Inside each handle of a vacuum lifter a core keeps two side plates apart and takes the hand's load.
- The plates' inner faces must stand 116 mm apart; this part sets that distance.
- A 10 mm rod runs through it and clamps the plates against its ends with about 7.5 kN.
- A plastic sleeve, bore 15 mm and 115.6 mm long, is pushed over it from one end and must not turn in use.
- Worst load: 785 N across the middle.
- The device is carried by hand, so grams count.
- Outdoor use; 600 a year.

Clamping and bending add up here. I take 6061-T6 tube, 15 mm outside with a 2 mm wall, so the 11 mm bore clears the rod by 0.5 mm all round. The clamp puts 7,500 / 81.7 = 92 MPa on it. 785 N at mid-span adds 785 x 116 / 4 / 235 = 97 MPa, even if the rod helps with nothing. Together that is 189 MPa, below the alloy's yield of about 240.

The tube is sawn and then faced on the lathe to 116 mm, because its length sets the width of the whole frame and a saw cut is neither square nor exact enough.

One end also gets a knurl over its last 15 mm or so, 0.08 mm over size on the mean diameter. The plain length slides into the sleeve first, and the knurl bites only at the end of the push. Both ends are chamfered by 0.5 mm.

CAD program (CadQuery, mm):

```python
"""Grip tube."""

import cadquery as cq

BOX_W = 122
SIDE_T = 3
TUBE_D, TUBE_WALL, TUBE_L, TUBE_KNURL = 15, 2, BOX_W - 2 * SIDE_T, 15  # the knurl keeps the grip from turning
EDGE = 0.5

# the knurl, drawn smooth at its mean diameter
knurl = (
    cq.Workplane("XY", origin=(0, 0, TUBE_L / 2 - 2 * EDGE))
    .circle(TUBE_D / 2 + 0.04)
    .extrude(-(TUBE_KNURL - 2 * EDGE))
)

tube = (
    cq.Workplane("XY")
    .cylinder(TUBE_L, TUBE_D / 2)
    .edges("%CIRCLE")
    .chamfer(EDGE)
    .union(knurl)
    .faces(">Z")
    .workplane(origin=(0, 0, 0))
    .hole(TUBE_D - 2 * TUBE_WALL)
)

result = tube
```
